We need 400,000 stator sheets a year for a tiny brushless outrunner. Stacked 2.0 mm high, they carry the winding and the magnet's alternating flux.

The rotor is a ring magnet with twelve poles and an 8.6 mm bore. It turns at 41,000 rpm under load. The stator has nine teeth. Each gets ten turns of 0.18 mm wire, laid through the slot mouths after the stack has had an insulating coat of 0.06 mm.

The stack slides on a tube of 3.4 mm with a flat 1.58 mm from the axis, which sets its angle, and rests on a 4.0 mm collar. On its way it passes a bush flange of 3.0 mm.

The stack must hold together by itself while it is coated and wound. Iron loss is heat that a motor of this size can hardly shed.

Six pole pairs at 41,000 rpm make the flux alternate at 41,000 / 60 x 6 = 4,100 Hz. Eddy loss grows with the square of the thickness, so I use 0.2 mm electrical steel, the thin grade NO20. The product's parts list still says M270-35A and must be changed: that is a 0.35 mm grade, which would triple that loss. Ten sheets make the stack. At this number a progressive die is the obvious process.

The outside is 8.3 mm, which leaves an air gap of 0.15 mm. Teeth are 0.9 mm wide, and their shoes leave slot mouths of 0.8 mm, or 0.68 mm after coating, for the 0.18 mm wire. Twenty wires fill about 0.5 mm² of the slot's 1.7 mm².

The bore is 3.45 mm, with a flat 1.605 mm from the axis: 0.025 mm of room on the tube, and 0.1 mm past the bush flange. Three half-sheared pegs, 0.4 mm across and 0.1 mm high, press into the next sheet with 0.01 mm of grip. They sit at the roots of three teeth, where the iron is widest, and lock the stack as it leaves the die.

Ten pegged sheets will not do. The tenth sheet's pegs would lock into the next stack in the die, and would stand 0.1 mm proud of the end, through the 0.06 mm coat and beside the winding. So the die pierces every tenth sheet with three through holes of 0.39 mm in place of the pegs: they still grip the ninth sheet's pegs, and the stacks come apart. The program builds both sheets from one blank: its result is the pegged one, of which a stack takes nine, and `end_sheet` is the pierced tenth.

The part in CadQuery (millimetres):

```python
"""Lamination."""

import math
import cadquery as cq

TUBE_FLAT = 0.12  # a flat on the tube and in the sheets clocks the stator to the screw holes
TEETH = 9
STATOR_D = 8.3
STATOR_BORE = 3.45
SHEET_T = 0.2
PEGS, PEG_D, PEG_H, PEG_R, PEG_GRIP = 3, 0.4, 0.1, 2.22, 0.01  # half-sheared pegs lock each sheet in the next
YOKE_R, TOOTH_W, SHOE_R, SLOT_MOUTH, SLOT_CORNER = 2.2, 0.9, 3.7, 0.8, 0.18


def stator_slot():
    """The slot between two teeth, centred on +x and open to the outside."""
    yoke_a, shoe_a = (math.pi / TEETH - math.asin(TOOTH_W / 2 / r) for r in (YOKE_R, SHOE_R))
    yoke_x, yoke_y = YOKE_R * math.cos(yoke_a), YOKE_R * math.sin(yoke_a)
    shoe_x, shoe_y = SHOE_R * math.cos(shoe_a), SHOE_R * math.sin(shoe_a)
    mouth = (
        cq.Workplane("XY")
        .center(SHOE_R, 0)
        .rect(2 * (STATOR_D / 2 - SHOE_R) + 1, SLOT_MOUTH)
        .extrude(SHEET_T)
    )
    return (
        cq.Workplane("XY")
        .moveTo(yoke_x, -yoke_y)
        .threePointArc((YOKE_R, 0), (yoke_x, yoke_y))
        .lineTo(shoe_x, shoe_y)
        .threePointArc((SHOE_R, 0), (shoe_x, -shoe_y))
        .close()
        .extrude(SHEET_T)
        .edges("|Z")
        .fillet(SLOT_CORNER)
        .union(mouth)
    )


PEG_PLACES = [(PEG_R * math.cos(a), PEG_R * math.sin(a)) for a in (math.pi * (2 * k + 1) / PEGS for k in range(PEGS))]

flat_x = TUBE_FLAT - STATOR_BORE / 2
flat_y = math.sqrt((STATOR_BORE / 2) ** 2 - flat_x**2)
bore = (
    cq.Workplane("XY")
    .moveTo(flat_x, -flat_y)
    .threePointArc((STATOR_BORE / 2, 0), (flat_x, flat_y))
    .close()
    .extrude(SHEET_T)
)

blank = cq.Workplane("XY").circle(STATOR_D / 2).extrude(SHEET_T).cut(bore)
slot = stator_slot()
for k in range(TEETH):
    blank = blank.cut(slot.rotate((0, 0, 0), (0, 0, 1), k * 360 / TEETH))

pegs = cq.Workplane("XY").pushPoints(PEG_PLACES).circle(PEG_D / 2).extrude(SHEET_T + PEG_H)
sockets = cq.Workplane("XY").pushPoints(PEG_PLACES).circle((PEG_D - PEG_GRIP) / 2).extrude(PEG_H)
lamination = blank.union(pegs).cut(sockets)

result = lamination
```
